- Holds a helicopter's thin tail fairing round its structural tail tube, at the seam between body and boom.
- Datum: the tube's axis at the seam. The tube is 114 mm outside.
- Fairing outside at the seam: an oval 316 mm wide, reaching 202 mm above the axis and 96 mm below. It is widest 30 mm below the axis and narrows toward the tail. The skin is 3 mm thick.
- Behind the seam the boom skins are bonded on. Ahead of it the body's skins are held by a 4.8 x 19 tapping screw at top and bottom, 14 mm from the seam. Each screw passes through a rubber washer between skin and former: 1.5 mm thick in a gap of 1.3 mm at the top, 4 mm thick in a gap of 3.1 mm at the bottom.
- Load: about 150 N from any side. Outdoors, with vibration.
- 50 a year.

The outline is an oval that tapers, and only 50 are needed a year, so I print it in PA12 powder and spend nothing on a tool. It is light and tough, and the shape costs nothing extra.

A rim 48 mm wide and 2.5 mm thick follows the inside of the boom skins 0.12 mm away, which leaves a film for glue. Half of it lies on each side of the seam. A hub of the same width is bored 114.3 mm to be bonded on the tube; at 150 N that joint is barely loaded. Powder prints stray by about 0.3%, which is 0.3 mm on the bore and 0.5 mm on each side of the rim, more than the room for glue. A tight one is therefore sanded, before gluing, until it slides on its tube and the boom skins close round it. One 2.6 mm web joins rim and hub, with three 70 mm holes to save weight.

At top and bottom a 12 mm boss with a 3.7 mm hole gives the tapping screws something to bite.

The part in build123d (millimetres):

```python
"""Boom former. Carries the joint of boom and body on the tail tube.

Drawn where it stands in the aircraft: the tube's axis runs along y at x = 0, z = 850, the seam lies at y = 1450, and the tail is toward +y."""

import functools
import math
from bisect import bisect
from itertools import accumulate
from build123d import *

SKIN = 3
DRAFT = 0.04
WAIST_Z, OVERRUN = 820, 8  # upper and lower skin each run this far past the waist before they are trimmed
BOOM_Y = 1450
HULL = [(-1612, 14, 806, 828, 2, 2), (-1608, 32, 782, 848, 2, 2.1), (-1598, 56, 748, 872, 2, 2.3), (-1573, 92, 700, 908, 2, 2.6), (-1503, 152, 626, 962, 2.1, 3),
        (-1390, 226, 560, 1020, 2.1, 3.3), (-1250, 306, 505, 1080, 2.2, 3.7), (-1100, 380, 464, 1136, 2.2, 4.1), (-950, 436, 442, 1182, 2.2, 4.6), (-780, 468, 432, 1220, 2.2, 5.2),
        (-560, 478, 428, 1254, 2.2, 5.4), (-150, 478, 428, 1276, 2.2, 5.4), (150, 474, 460, 1262, 2.2, 4.8), (450, 462, 548, 1226, 2.3, 3.9), (750, 426, 644, 1176, 2.4, 3.1),
        (1000, 356, 706, 1128, 2.4, 2.6), (1250, 236, 744, 1082, 2.2, 2.2), (BOOM_Y, 158, 754, 1052, 2, 2), (1480, 151, 755, 1048, 2, 2)]
BOOM = [(1420, 165, 753, 1056, 2, 2.1, WAIST_Z), (BOOM_Y, 158, 754, 1052, 2, 2.1, WAIST_Z), (1600, 136, 758, 1034, 2, 2, 834), (1850, 118, 763, 1008, 2, 2, 850), (2300, 96, 774, 964, 2, 2, 852), (2700, 76, 786, 924, 2, 2, 850),
        (2810, 62, 796, 906, 2, 2, 850), (2865, 42, 813, 888, 2, 2, 850), (2885, 22, 830, 870, 2, 2, 850), (2891, 9, 842, 858, 2, 2, 850)]
BEAK_Z = 750  # flat underside of the nose
BOW = [(760, -547, 520, 780), (420, -620, 520, 170)]  # the cheeks: height, middle and half axes of two level ellipses
PEDESTAL = [(870, -1297, 128, 293), (940, -1305, 106, 251), (1005, -1306, 86, 204), (1066, -1303, 66, 155)]  # under the satellite antennas: height, middle, half axes
SEAM_TAB_Y = (-450, -220)
SEAM_SCREW_Z = 498
TAIL_Z = 850
TAIL_TUBE = (114, 1.5)
FRAME_W, FRAME_WALL = 48, 2.6  # the frames inside the boom
FRAME_X = 275
PAN_POST_Y = (-540, -240)
DOWN = (Align.CENTER, Align.CENTER, Align.MAX)


def facing(point, way, across=None):
    """A place at the point whose z runs this way."""
    return Plane(point, x_dir=across, z_dir=way).location


def slab(x0, x1, y0, y1, z0, z1):
    return Solid.make_box(x1 - x0, y1 - y0, z1 - z0, Plane((x0, y0, z0)))


def holes(places, d, depth):
    """Holes into the active piece, along -z of each place."""
    with Locations(*places):
        Cylinder(d / 2, depth, align=DOWN, mode=Mode.SUBTRACT)


def arch(row, side):
    """Points and end tangents of half a section, from the widest line at mid over the crown; power 2 is an ellipse, 6 nearly square."""
    y, half, bottom, top, above, below, mid = row
    high, power = (top - mid, above) if side > 0 else (bottom - mid, below)
    lean = min(DRAFT * abs(high), 0.6 * half)
    turns = [k * math.pi / 400 for k in range(401)]
    rise = [abs(math.sin(t)) ** (2 / power) if 0 < k < 400 else 0 for k, t in enumerate(turns)]
    fine = [Vector((half - lean * r) * math.copysign(abs(math.cos(t)) ** (2 / power), math.cos(t)), y, mid + high * r) for t, r in zip(turns, rise)]
    run = [0, *accumulate((b - a).length for a, b in zip(fine, fine[1:]))]
    spots = [(bisect(run, s := run[-1] * k / 12) - 1, s) for k in range(1, 12)]
    points = [fine[0], *(fine[i] + (fine[i + 1] - fine[i]) * ((s - run[i]) / (run[i + 1] - run[i])) for i, s in spots), fine[-1]]
    return points, [Vector(-lean, 0, way * high).normalized() * (run[-1] / 12) for way in (1, -1)]


def faired(rows, shares):
    """Rows at these shares of the length, with their slopes, on curves that pass through the given rows and never overshoot them."""
    steps = [math.hypot(b[0] - a[0], b[1] - a[1]) for a, b in zip(rows, rows[1:])]
    rates = [[(v - u) / h for u, v in zip(a, b)] for a, b, h in zip(rows, rows[1:], steps)]
    slopes = [rates[0], *([2 * p * q / (p + q) if p * q > 0 else 0 for p, q in zip(a, b)] for a, b in zip(rates, rates[1:])), rates[-1]]
    for share in shares:
        s, k = share * sum(steps), 0
        while k < len(steps) - 1 and s > steps[k]:
            s, k = s - steps[k], k + 1
        t, h = s / steps[k], steps[k]
        ends = list(zip(rows[k], rows[k + 1], slopes[k], slopes[k + 1]))
        rate = [6 * t * (1 - t) * (b - a) / h + (1 - t) * (1 - 3 * t) * p + t * (3 * t - 2) * q for a, b, p, q in ends]
        yield [(1 + 2 * t) * (1 - t) ** 2 * a + t * (1 - t) ** 2 * h * p + t * t * (3 - 2 * t) * b + t * t * (t - 1) * h * q for a, b, p, q in ends], [r / rate[0] for r in rate]


def lofted(rows, shares, wall, sides):
    """A smooth body along y, or the room inside a wall. sides: 1 is what lies above the widest line, -1 what lies below."""
    wires = []
    for row, slope in faired(rows, shares):
        shift, edges = wall * slope[1] / math.hypot(1, slope[1]), []
        for side in sides:
            (points, ways), (ahead, _) = arch(row, side), arch([value + 0.1 * rate for value, rate in zip(row, slope)], side)
            outs = [Vector(1, 0, 0), *(Vector(0, side, 0).cross(b - a).normalized() for a, b in zip(points, points[2:])), Vector(-1, 0, 0)]
            rates = [(q - p).dot(out) / 0.1 for p, q, out in zip(points, ahead, outs)]
            points = [p + (0, shift, 0) + out * (rate * shift - wall * math.hypot(1, rate)) for p, out, rate in zip(points, outs, rates)]
            points[0].Z = points[-1].Z = row[-1] + slope[-1] * shift
            edges.append(Edge.make_spline(points, ways, parameters=list(range(13)), scale=False))
        wires.append(Wire(edges if len(edges) == 2 else [edges[0], Edge.make_line(edges[0] @ 1, edges[0] @ 0)]))
    return Solid.make_loft(wires)


@functools.cache
def hull(side, wall=0):
    """The fuselage above (1) or below (-1) the waist."""
    return lofted([(*row, WAIST_Z - side * OVERRUN) for row in HULL], [(k / 35) ** 1.5 for k in range(36)], wall, [side])


@functools.cache
def boom(wall=0):
    return lofted(BOOM, [1 - (1 - k / 21) ** 1.8 for k in range(22)], wall, [1, -1])


def bow(wall):
    """The slanted front of the cheeks: straight lines between two level ellipses."""
    turns, wires = [math.pi * k / 24 for k in range(25)], []
    at = lambda t, z, y, a, b: Vector(a * math.cos(t), y - b * math.sin(t), z)
    for row in BOW:
        outs = [(at(t + 0.01, *row) - at(t - 0.01, *row)).cross(at(t, *BOW[1]) - at(t, *BOW[0])).normalized() for t in turns]
        points = [at(t, *row) - Vector(n.X, n.Y) * wall / (1 - n.Z ** 2) for t, n in zip(turns, outs)]
        wires.append(Wire([Edge.make_spline(points, parameters=turns), Edge.make_line(points[-1], points[0])]))
    return Solid.make_loft(wires, ruled=True)


@functools.cache
def underside(wall=0):
    """The lower fuselage with the flat beak and the cheeks."""
    return hull(-1, wall) - (slab(-510, 510, -1700, BOW[1][1] - 10, BOW[1][0] + 1, BEAK_Z + wall) - bow(wall))


@functools.cache
def on_skin(point, way):
    """Where a ray from inside leaves the skin: a place whose z points out."""
    skin = hull(1) if point[2] > WAIST_Z else underside()
    spot, normal = max(skin.find_intersection_points(Axis(point, way)), key=lambda hit: hit[0].dot(Vector(way)))
    normal = normal if normal.dot(Vector(way)) > 0 else -normal
    across = Vector(0, 0, 1).cross(normal) if abs(normal.Z) < 0.95 else normal.cross(Vector(0, 1, 0))
    return facing(spot, normal, across)


def fittings(kind):
    """Places on the skin of what is fitted to it."""
    both = lambda y, z: [on_skin((0, y, z), (side, 0, 0)) for side in (1, -1)]
    below = lambda x, y: on_skin((x, y, 600), (0, 0, -1))
    above = lambda x, y: on_skin((x, y, 900), (0, 0, 1))
    return {"whip": lambda: both(-1383, 842)[:1], "hood latch": lambda: both(-515, 1032), "rear latch": lambda: both(320, 1034), "plug": lambda: both(-620, 590),
            "switch": lambda: both(-808, 782), "radome": lambda: [below(-130, -665)], "rod": lambda: [below(-225, -680)], "altimeter": lambda: [below(0, -360)],
            "marker": lambda: both(-1108, 850), "vent": lambda: both(448, 729), "seam": lambda: [place for y in SEAM_TAB_Y for place in both(y, SEAM_SCREW_Z)],
            "hood blister": lambda: [above(x, -980) for x in (140, -140)], "cowl blister": lambda: [above(30, -450)],
            "satellite": lambda: [Pos(0, y, PEDESTAL[-1][0]) for y in (-1402, -1318)], "ring top": lambda: [above(0, BOOM_Y - 14)], "ring bottom": lambda: [on_skin((0, BOOM_Y - 14, 800), (0, 0, -1))],
            "pan": lambda: [facing(below(x, y).position, (0, 0, -1)) for x in (FRAME_X, -FRAME_X) for y in PAN_POST_Y]}[kind]()


def boom_frame(y):
    """A rim that lies against the boom's skins, a web, and a hub for the tail tube."""
    across = lambda width: slab(-300, 300, y - width / 2, y + width / 2, 700, 1100)
    rim = (boom(SKIN + 0.12) & across(FRAME_W)) - boom(SKIN + FRAME_WALL)
    hub = facing((0, y - FRAME_W / 2, TAIL_Z), (0, 1, 0)) * Solid.make_cylinder(TAIL_TUBE[0] / 2 + FRAME_WALL, FRAME_W)
    return rim + (boom(SKIN + 1) & across(FRAME_WALL)) + hub


with BuildPart() as part:
    add(boom_frame(BOOM_Y))
    for place in fittings("ring top") + fittings("ring bottom"):
        add(place * Pos(0, 0, -20) * Solid.make_cylinder(6, 18) & boom(SKIN + 1))
    holes([facing((x, BOOM_Y + 5, z), (0, 1, 0)) for x, z in ((0, 975), (106, 850), (-106, 850))], 70, 10)
    holes([facing((0, BOOM_Y + 30, TAIL_Z), (0, 1, 0))], TAIL_TUBE[0] + 0.3, 60)
    holes(fittings("ring top") + fittings("ring bottom"), 3.7, 22)

result = part.part
```
